A satellite receiver sits in a plastic box on a robot's deck, and its lid must keep out rain and dust. Design the seal under that lid.

The box's rim is 110 × 135 with 10 mm corners. Its walls are 3 thick, and a round boss of 13 mm widens them in each corner, centred at (±47, ±59.5) from the middle. The lid's screws go into these bosses. Round each screw the lid has a stop, 7 in diameter, that stands 2 down from its underside and lands on the boss. So the rim ends up 2 below the lid.

Box and lid are printed, with slightly rough faces. The lid is opened now and then for service. 50 a year are needed.

Rough printed faces call for something that fills small hollows under light pressure. Closed-cell EPDM foam does so without taking up water. At 3 mm free it is squeezed by a third in the 2 mm gap, and the lid's stops carry the screws' force.

The shape follows the rim: 3 mm wide along the walls, and 13 mm round pads on the bosses. A 7 mm hole in each pad fits over a stop and leaves 3 mm of foam round it, which keeps water that runs down a screw out of the box. The four stops also hold the loose frame in place while the lid goes on, so it needs no adhesive and can be replaced.

It is laser cut in one piece; 50 a year don't pay for a die.

CAD program (CadQuery, mm):

```python
"""Navigation gasket."""

import cadquery as cq

FOAM = 3
NAV_BOX = ((-186, -195), (110, 135, 80))
BOX_WALL = 3
LID_STOP = 7


def corners(x, y, centre=(0, 0)):
    return [(centre[0] + i * x, centre[1] + j * y) for i in (-1, 1) for j in (-1, 1)]


def lid_screws(box):
    return corners(box[1][0] / 2 - 8, box[1][1] / 2 - 8)


def box_walls(box, height):
    """The walls, with a boss in each corner."""
    width, length, _ = box[1]
    opening = (
        cq.Workplane("XY")
        .rect(width - 2 * BOX_WALL, length - 2 * BOX_WALL)
        .extrude(height)
        .edges("|Z")
        .fillet(10 - BOX_WALL)
    )
    bosses = cq.Workplane("XY").pushPoints(lid_screws(box)).circle(6.5).extrude(height)
    return (
        cq.Workplane("XY")
        .rect(width, length)
        .extrude(height)
        .edges("|Z")
        .fillet(10)
        .cut(opening)
        .union(bosses)
    )


box = NAV_BOX

gasket = (
    box_walls(box, FOAM)
    .faces(">Z")
    .workplane(origin=(0, 0, FOAM))
    .pushPoints(lid_screws(box))
    .hole(LID_STOP)
)

result = gasket
```
